Inside the cover of a wet bench cell, two plug pins have to be joined electrically, so that fitting the cover closes one pole of the circuit. Datum: cell centre, in mm.

- Pins at (160.5, ±35), each with an M3 stud and a toothed washer 7 across that clamps the joint.
- Between the pins is a thumb opening. Keep out of the area beyond x 150.7 within y ±21.3.
- Room: x 141.8 to 171, y ±41.7.
- Current: 2 A, with no noticeable warming.
- Buffer vapour, 4 to 45 °C, no service for five years.
- 4,000 a year.

A straight bar between the studs would cross the thumb opening, so the plate becomes a U that goes round it on the inner side.

Vapour and salt rule out bare copper. Stainless 316 conducts worse, but the path is short. The narrowest part is 7.7 × 1 mm; even if all 90 mm of path were that narrow, it would have about 9 mΩ and give off 0.04 W at 2 A.

The arms are 19.2 mm wide, which gives the toothed washers a full seat round the 3.4 mm holes. The outline keeps 0.6 mm from the walls round it. It is laser cut from sheet with 0.8 mm corners and tumbled, with no bends and no plating.

CAD program (CadQuery, mm):

```python
"""Link plate."""

import cadquery as cq

HALF_L = 175
SOCKET_X = 160.5
SOCKET_Y = 35
M3_CLEAR = 3.4
WINDOW_X = 152.5
WINDOW_Y = 19.5
POCKET_X = 140
POCKET_Y = 43.5
POCKET_WALL = 1.8
LINK_T = 1
LINK_GAP = 0.6
LINK_R = 0.8


def link_outline():
    edge = POCKET_WALL + LINK_GAP
    x0, x1, x2, y0, y2 = POCKET_X + edge, HALF_L - 2.2 - edge, WINDOW_X - edge, POCKET_Y - edge, WINDOW_Y + edge
    return [(x0, -y0), (x1, -y0), (x1, -y2), (x2, -y2), (x2, y2), (x1, y2), (x1, y0), (x0, y0)]


result = (
    cq.Workplane("XY")
    .polyline(link_outline())
    .close()
    .extrude(LINK_T)
    .edges("|Z")
    .fillet(LINK_R)
    .faces(">Z")
    .workplane(origin=(0, 0, 0))
    .pushPoints([(SOCKET_X, -SOCKET_Y), (SOCKET_X, SOCKET_Y)])
    .hole(M3_CLEAR)
)
```
